Design the gear that takes the drive from a pool cleaner's turbine and passes a little of it on to a timer.

- It drives the shaft it sits on, which is a 3.7 mm square there.
- Axial room: a free-running gear ends at 0, and a bearing plate starts at 12.1 mm.
- Input: a pinion of 10 teeth, module 1, 20°, profile shift +0.35, on an axis 30 mm away, from 5.9 to 11.9 mm.
- Output: a timer wheel of 50 teeth, module 1, shift −0.35, on that same axis, from 0.5 to 5.5 mm. The timer needs a 5:1 step.
- The input pinion gives 0.04 N m in normal running at 500 rpm, and 0.18 N m if the drive jams.
- It runs flooded, with fine grit and no grease.
- 100,000 a year are needed.

Two meshes on equal 30 mm centres lead to one compound gear: a wheel of 50 teeth for the turbine's pinion and a pinion of 10 teeth for the timer. Moulded acetal runs in water without grease. Both sets of teeth lie in one mould half, so they run true to each other.

Ten teeth would be badly undercut, so the pinion has a shift of +0.35. The wheel has −0.35, which keeps the centre distance.

The pinion is 6 mm wide and the wheel 5 mm. With the drive jammed, a wheel tooth takes 0.18 / 0.005 = 36 N, some 20 MPa at its root.

A solid wheel would sink and warp, so it is hollowed 3 mm deep from its free face, down to a 2 mm web. The hub stands 0.7 mm proud of the wheel, and only it rubs on the bearing plate. The 3.8 mm square bore keeps a straight land of 7.5 mm in its middle and opens toward both ends.

The model, in CadQuery:

```python
"""Lay gear. z = 0 is the pinion's end face, which lies at 0.2 mm from the end of the free-running gear."""

from math import acos, cos, degrees, pi, radians, sin, tan
import cadquery as cq

DRAFT = 1
RIB_DRAFT = 0.6
GAP = 0.3  # widens the square bore's lead-in, on each side
SLIP = 0.1  # the square bore's play on the shaft, across the flats
LEAD = 0.4  # lead-in chamfers
LAND = 7.5  # the length of a long bore that is left without draft
MODULE, BACKLASH, PRESSURE_ANGLE = 1, 0.2, 20
SMALL_TEETH, LARGE_TEETH, SHIFT = 10, 50, 0.35
SMALL_W = 6
LARGE_W = 5
STAGE = 5.7  # from one timer gear to the next
SQUARE = 3.7
GEAR_HUB_D = 9


def polar(r, angle):
    return r * cos(radians(angle)), r * sin(radians(angle))


def lean(height, angle=DRAFT):
    return height * tan(radians(angle))


def gear(count, module, shift, width):
    """An involute spur gear, with a tooth on the X axis."""
    pitch, pressure = module * count / 2, radians(PRESSURE_ANGLE)
    base, root = pitch * cos(pressure), pitch - module * (1.25 - shift)
    tip = pitch + module * (1 + shift - (0.15 if shift > 0.3 else 0))
    middle = (base + tip) / 2

    def half_tooth(r):
        roll = acos(min(base / r, 1))
        return degrees((pi / 2 + 2 * shift * tan(pressure) - BACKLASH / 2 / module) / count + tan(pressure) - pressure - tan(roll) + roll)

    step = 360 / count
    foot = half_tooth(base)
    outline = cq.Workplane("XY").moveTo(*polar(base, -foot))
    for k in range(count):
        at = k * step
        outline = (
            outline
            .threePointArc(polar(middle, at - half_tooth(middle)), polar(tip, at - half_tooth(tip)))
            .lineTo(*polar(tip, at + half_tooth(tip)))
            .threePointArc(polar(middle, at + half_tooth(middle)), polar(base, at + foot))
            .lineTo(*polar(root, at + foot))
            .lineTo(*polar(root, at + step - foot))
        )
        if k < count - 1:
            outline = outline.lineTo(*polar(base, at + step - foot))
    return outline.close().extrude(width)


def recess(r0, r1, z0, z1):
    """A ring-shaped pocket, open at z0."""
    taper = lean(abs(z1 - z0))
    return (
        cq.Workplane("XZ")
        .polyline([(r0, z0), (r1, z0), (r1 - taper, z1), (r0 + taper, z1)])
        .close()
        .revolve(360, (0, 0, 0), (0, 1, 0))
    )


def square_bore(length):
    """The bore of a gear that carries torque; it widens from a land in its middle toward both ends."""
    side = SQUARE + SLIP
    low = (length - LAND) / 2
    wide = side + 2 * lean(low, RIB_DRAFT)
    mouth_r = SQUARE / 2 + GAP + LEAD
    mouth_h = 1.5 * LEAD

    land = cq.Workplane("XY", origin=(0, 0, low)).rect(side, side).extrude(LAND)
    mouth = cq.Workplane(obj=cq.Solid.makeCone(mouth_r, mouth_r - mouth_h, mouth_h))
    end = cq.Workplane("XY").rect(wide, wide).extrude(low, taper=RIB_DRAFT).union(mouth)
    return land.union(end).union(end.mirror("XY", (0, 0, length / 2)))


# A pinion, then a wheel that is hollowed from its free face
top = SMALL_W + LARGE_W
length = STAGE + SMALL_W

result = (
    gear(SMALL_TEETH, MODULE, SHIFT, SMALL_W)
    .union(gear(LARGE_TEETH, MODULE, -SHIFT, LARGE_W).translate((0, 0, SMALL_W)))
    .cut(recess(GEAR_HUB_D / 2, 21, top, SMALL_W + 2))
    .union(cq.Workplane("XY", origin=(0, 0, top)).circle((GEAR_HUB_D - 0.2) / 2).extrude(length - top))
    .cut(square_bore(length))
)
```
